Circuit boards in a dry tube of 107 mm bore need a carrier on the tube's axis, fixed at the rear to a heat sink's flat web that lies under it from y = 159 to 206 mm and takes four M3 at 72 × 22 centred on y = 179. With y from the carrier's front end, the hole patterns are 49 × 58 at y = 36 and 56 × 56 at y = 170 above, and 37 × 56 at y = 42 and 84 × 92 at y = 154 below; leads must cross between the levels where the upper front board ends, at y = 88.5, and the lower rear one begins, at y = 104. A camera mount bolts to the front end with two M3 at x = ±46, 9.5 below the axis, and loads it with 2 N while it is wired on the bench; 150 a year.

Boards on both faces and a flat seat on the heat sink call for a flat sheet. I laser-cut it from 3 mm aluminium 5052, which folds without cracking and carries heat to the sink.

The camera mount's screws run along the tube, so two tabs, 14 mm wide, fold down at the front. They set the width. At 101 mm their lower corners lie 52.4 mm from the axis, about 1 mm inside the bore. The tabs' holes are drilled after folding, because a bend would shift them.

A slot of 76 × 14 mm, from y = 89 to 103, fits the gap between the boards and passes the leads. It leaves 25 mm of sheet. With 2 N at the front end the stress there is about 2 × 103 / (25 × 3² / 6) = 5.5 MPa, which is harmless.

All board and sink holes are 4.2 mm, for clinched standoffs and nuts, so no loose nuts are needed behind the boards.

The part in CadQuery (millimetres):

```python
"""Tray. z = 0 in the middle of the sheet; the front end, the brief's y = 0, lies at y = -154 here. Two tabs hang down for the camera mount."""

import cadquery as cq

CLEAR = {2.2: 2.4, 2.5: 2.9, 3: 3.4, 4: 4.5, 5: 5.5, 6: 6.6}
STANDOFF_D = 4.2
SINK_STEP = 52.5
LAP_HOLES = (72, 22)
LAP_Y = 25
TRAY_T, TRAY_W, TRAY_BEND_R, TRAY_FRONT, TRAY_REAR = 3, 101, 3, -154, SINK_STEP - 0.5
TAB_W, TAB_H, TAB_HOLE, TAB_NECK = 14, 14, (46, 9.5), 10
TONGUE_W, TONGUE_Y = TRAY_W - 2 * TAB_W - 2 * TRAY_T, TRAY_FRONT + 1.5
FRONT_SLOT = (76, 14, 4, -58)  # wide, long, corner, y
POWER_HOLES = (84, 92)
POWER_Y = 0
CONTROL_HOLES = (56, 56)
CONTROL_Y = 16
COMPUTER_HOLES = (49, 58)
COMPUTER_Y = -118
MODEM_HOLES = (37, 56)
MODEM_Y = -112


def corners(size, x=0, y=0):
    return [(x + sx * size[0] / 2, y + sy * size[1] / 2) for sx in (1, -1) for sy in (1, -1)]


SIDES = (1, -1)
TOP_STANDOFFS, COMPUTER_STANDOFFS = corners(CONTROL_HOLES, y=CONTROL_Y), corners(COMPUTER_HOLES, y=COMPUTER_Y)
LOW_STANDOFFS = [*corners(POWER_HOLES, y=POWER_Y), *corners(MODEM_HOLES, y=MODEM_Y)]
LAP_SCREWS = corners(LAP_HOLES, y=LAP_Y)

half = TRAY_T / 2
neck_y = TRAY_FRONT + TAB_NECK
sheet = cq.Workplane("XY").box(TRAY_W, TRAY_REAR - neck_y, TRAY_T).translate((0, (TRAY_REAR + neck_y) / 2, 0))
tongue = cq.Workplane("XY").box(TONGUE_W, TAB_NECK, TRAY_T).translate((0, TONGUE_Y + TAB_NECK / 2, 0))
slot = (
    cq.Workplane("XY")
    .box(FRONT_SLOT[0], FRONT_SLOT[1], 2 * TRAY_T)
    .edges("|Z")
    .fillet(FRONT_SLOT[2])
    .translate((0, FRONT_SLOT[3], 0))
)
holes = (
    cq.Workplane("XY")
    .pushPoints([*TOP_STANDOFFS, *COMPUTER_STANDOFFS, *LOW_STANDOFFS, *LAP_SCREWS])
    .circle(STANDOFF_D / 2)
    .extrude(TRAY_T, both=True)
)
tray = sheet.union(tongue).cut(slot).cut(holes)

bend_y = TRAY_FRONT + TRAY_T + TRAY_BEND_R
bend_z = -half - TRAY_BEND_R
for x in (TRAY_W / 2 - TAB_W, -TRAY_W / 2):
    tab = (
        cq.Workplane("YZ", origin=(x, 0, 0))
        .moveTo(neck_y, half)
        .lineTo(bend_y, half)
        .tangentArcPoint((TRAY_FRONT, bend_z), relative=False)
        .lineTo(TRAY_FRONT, -TAB_H)
        .lineTo(TRAY_FRONT + TRAY_T, -TAB_H)
        .lineTo(TRAY_FRONT + TRAY_T, bend_z)
        .tangentArcPoint((bend_y, -half), relative=False)
        .lineTo(neck_y, -half)
        .close()
        .extrude(TAB_W)
    )
    tray = tray.union(tab)

tab_holes = (
    cq.Workplane("XZ", origin=(0, TRAY_FRONT, 0))
    .pushPoints([(side * TAB_HOLE[0], -TAB_HOLE[1]) for side in SIDES])
    .circle(CLEAR[3] / 2)
    .extrude(1.5 * TRAY_T, both=True)
)
result = tray.cut(tab_holes)
```
